Please design the retainer that holds a small gear on its motor shaft, in the robot's wrist. The shaft is 22 mm across, with an M8 thread in its end. The gear's bore ends 0.5 mm beyond the shaft, at a flat step, and from there a recess 34 mm across and 11.5 mm deep runs to the gear's end face. Past that face there are only 4 mm to the housing.

The retainer bears on the step and must clamp the gear, not the shaft. The screw pulls with 15 kN. The gear has straight teeth, so running adds no thrust. It turns at up to 3,000 rpm in grease, in either direction. One a robot, 300 a year.

A disc, 30 mm across, drops into the 34 mm recess with 2 mm to spare and overlaps the 22 mm bore by 4 mm all round. It rests on the step, and the 0.5 mm gap keeps it off the shaft, so the screw's whole pull clamps the gear.

A cap screw's head would stand 15 mm above the step and clear the housing by only half a millimetre. I countersink the disc, so that the M8 head lies flush and everything stays inside the recess.

The thickness follows from bending. 15 kN acting about 6 mm inside the support bends the ring to an average of roughly 190 MPa at 7 mm, about half of C45's yield. At 5 mm it would be nearly twice as much. It is a simple turned part from bar, zinc-plated for storage and handling.

The model, in CadQuery:

```python
"""Pinion end disc."""

import cadquery as cq

CLEAR = {3: 3.4, 4: 4.5, 5: 5.5, 6: 6.6, 8: 9, 10: 11, 12: 13.5, 16: 17.5, 20: 22}
WRIST_MOTOR = dict(shaft=22)
WASHER = {22: (30, 7, 8), 35: (44, 10, 12), 50: (60, 10, 12)}  # shaft: outside, thick, screw


def make_pinion_end_disc(size=0.5):
    d, t, m = WASHER[WRIST_MOTOR["shaft"]]
    head = 2.24 * m  # ISO 10642
    return (
        cq.Workplane("XY")
        .circle(d / 2)
        .extrude(t)
        .faces(">Z").edges().chamfer(size)
        .faces(">Z").workplane().cskHole(CLEAR[m], head, 90)
        .faces("<Z").edges().chamfer(size)
    )


result = make_pinion_end_disc()
```
